- Contact on the back of a self-docking robot. A charger's sprung contact presses on it and feeds 25.5 V at 6 A.
- Two per robot, one for each pole: 3,000 a year.
- Mounts on a flat seat of a plastic panel, wall 3 mm. Datum: centre of that seat.
- Two M4 × 8 screws come from inside the panel, 20 mm to each side of the datum.
- The supply lead ends in an M4 ring terminal, 0.8 mm thick, clamped on the bar's back at the datum by an M4 × 6 screw.
- The dock's contact is 10 mm wide and 5 mm high. It may arrive 35 mm off sideways and 5 mm off in height.
- The other pole's bar is centred 50 mm above or below.
- Dry indoor air; wiped by the contact at each docking.

Sideways the contact can reach 35 + 5 = 40 mm from the centre, and in height 5 + 2.5 = 7.5 mm. A face 94 × 17 mm covers both, with 44 mm usable to each side inside the rounded ends.

Brass C360 conducts well and machines freely, so the bar is milled from a block. Nickel plating keeps the face from tarnishing.

- **Crown.** The face rises from 8 mm at the ends to 12 mm in the middle, and its end corners have a radius of 3 mm. A contact that arrives off centre slides on a curve and meets no square end.
- **Threads.** Three M4 holes enter the flat back at −20, 0 and +20 mm. They are tapped 6.2 mm deep for about 5 mm of screw, and drilled 8 mm, so the contact face stays whole.
- **Lead.** Its terminal clamps straight on the brass, with no joint between.

The model, in CadQuery:

```python
"""Charging bar."""

import math
import cadquery as cq

BAR = (94, 12, 17)
BAR_CROWN = 4
BAR_SCREW_X = 20
BAR_TAP = (6.2, 8)


def tan(degrees):
    return math.tan(math.radians(degrees))


def turned(points):
    """A solid of revolution about z from (radius, z) points."""
    return cq.Workplane("XZ").polyline(points).close().revolve(360, (0, 0), (0, 1))


def tapped_hole(d, pitch, depth, drilled):
    """The room of a blind hole, tapped and drilled to those depths down from z = 0, with its drill's point."""
    core = round(d - pitch, 1) / 2
    return turned([(0, 0), (d / 2, 0), (d / 2, -depth), (core, -depth), (core, -drilled), (0, -drilled - core * tan(31))])


def bar_body():
    """A charging bar with a flat back on y = 0 and a crowned contact face."""
    half, end = BAR[0] / 2, BAR[1] - BAR_CROWN
    return (
        cq.Workplane("XY")
        .moveTo(-half, end)
        .lineTo(-half, 0)
        .lineTo(half, 0)
        .lineTo(half, end)
        .threePointArc((0, BAR[1]), (-half, end))
        .close()
        .extrude(BAR[2] / 2, both=True)
        .edges("|Z")
        .edges(">Y")
        .fillet(3)
    )


holes = (
    cq.Workplane("XZ")
    .pushPoints([(k * BAR_SCREW_X, 0) for k in (-1, 0, 1)])
    .eachpoint(tapped_hole(4, 0.7, *BAR_TAP).val(), useLocalCoordinates=True)
)

result = bar_body().cut(holes)
```
